Each of the gripper's two fingers needs a broad body between its metal lever and its rubber pad: 120 a year.

Measure x outward from the gripper's centre plane and z forward from the palm's end, fingers closed.
- Lever: a flat blade 8 mm thick, centred in height. Its inner edge is straight at x 10, from z 7 to z 80. It is 7 mm deep at the tip and deeper toward the palm.
- Pad: 2 mm of rubber, its back at x 7, from z 6 to z 86, up to 48 mm high in the middle and narrower at the tip. It is bonded on.

The finger swings out 23°. Objects are held at z 28 or beyond. At the motor's peak the finger presses with 280 N there and 110 N at the tip, and the object may sit at the pad's upper or lower edge. The gripper works outdoors on door handles, so corners should not catch.

The lever gives strength in one plane only; this part has to spread it over the pad's height. It is a plate from x 7 to x 15, 84 mm long and 52 mm high at its widest, tapering to 22 mm at the tip. That gives the pad a border to bond within.

A slot 8.5 mm wide and 5 mm deep takes the blade, with 0.25 mm a side for adhesive. It is open toward the palm and closed at the tip, where 8 mm of solid nylon lies ahead of the metal. The blade is 7 mm deep there, so 2 mm of its end stand out behind the jaw. Behind the pad 3 mm remain, backed by the blade.

With 280 N at the pad's edge, 20 mm from the slot, and 20 mm of length carrying it, the full 8 mm section sees about 26 MPa, a little over half of what printed PA12 bears.

The back edges are bevelled 5 mm all round, so the jaw slides past a handle. The blade's end is a 2 mm step in that back, but its corner is rounded 3 mm: a 20 mm handle meets it at a slope of 35° and rides over. Powder printing makes bevel, taper and slot in one piece.

The part in build123d (millimetres):

```python
"""Jaw. x runs outward from the gripper's centre plane, y forward, with the palm's end at y = 126, and z up from the lever's middle."""

import math
from build123d import *

LEVER_T = 8
JAW_Z = (130, 214)
JAW_GAP = 5
JAW_BACK = 10
PAD_T = 2
CUT = Mode.SUBTRACT


def both_sides(half):
    """A closed outline from its half at positive y."""
    return [*half, *[(p[0], -p[1], *p[2:]) for p in half[::-1]]]


def oblong(x0, x1, y0, y1, r=0):
    return [(x0, y0, r), (x1, y0, r), (x1, y1, r), (x0, y1, r)]


def outline(points, plane=Plane.XY):
    """A face through the points; a third number rounds that corner."""
    face = Face(Wire.make_polygon([p[:2] for p in points]))
    for x, y, r in (p for p in points if len(p) > 2 and p[2]):
        face = face.fillet_2d(r, [min(face.vertices(), key=lambda v: math.hypot(v.X - x, v.Y - y))])
    return plane * face


def inset(points, by):
    """The outline moved inward, edge by edge."""
    turn = math.copysign(by, sum(a[0] * b[1] - a[1] * b[0] for a, b in zip(points, points[1:] + points[:1]))) * math.copysign(1, by)
    moved = []
    for a, p, b in zip(points[-1:] + points[:-1], points, points[1:] + points[:1]):
        u, v = (Vector(p[:2]) - Vector(a[:2])).normalized(), (Vector(b[:2]) - Vector(p[:2])).normalized()
        shift = Vector(-u.Y - v.Y, u.X + v.X) * (turn / (1 + u.dot(v)))
        moved.append((p[0] + shift.X, p[1] + shift.Y, *p[2:]))
    return moved


def prism(points, start, end, plane=Plane.XY, mode=Mode.ADD):
    extrude(outline(points, plane.offset(start)), end - start, dir=plane.z_dir, mode=mode)


def jaw_side():
    """The jaw's outline from the side: along the tool, and up."""
    z0, z1 = JAW_Z
    return both_sides([(z0, 22), (z0 + 24, 26), (z1 - 8, 20), (z1, 11)])


JAW_PLANE = Plane((0, 0, 0), (0, 1, 0), (1, 0, 0))

with BuildPart() as jaw:
    prism(jaw_side(), JAW_GAP + PAD_T, JAW_BACK, JAW_PLANE)
    loft([outline(jaw_side(), JAW_PLANE.offset(JAW_BACK)), outline(inset(jaw_side(), 5), JAW_PLANE.offset(JAW_BACK + 5))], ruled=True)
    prism(oblong(JAW_BACK, 40, JAW_Z[0] - 1, JAW_Z[1] - 7.9), -LEVER_T / 2 - 0.25, LEVER_T / 2 + 0.25, mode=CUT)

result = jaw.part
```
